- What it does: carries the moving end of a cable chain on a gantry that runs 3 m.
- Datum: the middle of the chain bracket's top face, which must hang level from this piece.
- Chain bracket: 50 long, 78 wide, with two M5 threads 8 deep, 28 mm either side of the middle.
- Support: an upright steel plate, 12.7 thick, whose face is 26 mm from the datum along the travel. Its lower edge is 1.6 above the datum.
- Room above: a grommet in that plate starts 38 mm over the datum. A bumper pad hangs over the bracket from 86 mm above the datum.
- Load: up to 1.6 m of free chain with cables, running back under the support, taken as 2.7 kg/m. That is 42 N and 34 N m.
- The screws must be reached from above.
- Quantity: 40 a year.

The chain's free run acts as a long lever, so the moment matters far more than the weight. I use a plain 12.7 mm mild steel plate, standing out from the support and welded to it on edge.

It is 90 mm across, 6 mm wider than the bracket on each side, and 52 mm long, so it reaches from the support's face to just past the bracket's end. At the weld the moment is 34 N m less 42 N x 26 mm, about 33 N m. The support covers 11.1 mm of the plate's edge, and over 90 x 11.1² / 6 that would be 18 MPa, low enough for a part that is shaken at every reversal. But that counts on a weld through the whole edge, which a square edge wouldn't get. The chain pulls the joint open at its lower side, where the support's 1.6 mm step leaves no room for a sound fillet; 6 mm fillets on the top and ends alone would bear about 100 MPa, too much here.

So the plate's lower edge at the support has a 6 mm bevel at 45°, welded full and ground flush for the bracket, with a 6 mm fillet along the top. The lower weld then holds 4.4 mm of the support's face. Over a lever of 8.9 mm the 33 N m is 3,700 N, about 10 MPa in either weld.

Two 5.5 mm holes, 56 apart, let M5 screws drop in from above into the bracket's threads. The plate's top stays 25 mm under the grommet, and 73 mm under the bumper pad, enough for a hex key. Its outline is cut by laser and the bevel is ground; the holes are drilled, as they are narrower than half the plate's thickness.

The part in CadQuery (millimetres):

```python
"""Chain foot."""

import cadquery as cq

PLATE_13 = 12.7
CLEAR = {3: 3.4, 4: 4.5, 5: 5.5, 6: 6.6, 8: 9, 10: 11, 12: 13.5}
CHAIN_W = 70
TONGUE_SCREW = 28
SHOE_L = 50
WELD_BEVEL = 6
SIDES = (-1, 1)  # right, left

SHOE_HOLES = [(0, s * TONGUE_SCREW) for s in SIDES]


def make_chain_foot():
    """Carries the moving end of the X chain"""
    return (
        cq.Workplane("XY")
        .box(SHOE_L + 2, CHAIN_W + 20, PLATE_13, centered=(True, True, False))
        .faces("<Z").edges("<X").chamfer(WELD_BEVEL)  # lower edge at the support, welded full and ground flush
        .faces(">Z").workplane(origin=(0, 0, PLATE_13))
        .pushPoints(SHOE_HOLES)
        .hole(CLEAR[5])
    )


result = make_chain_foot()
```
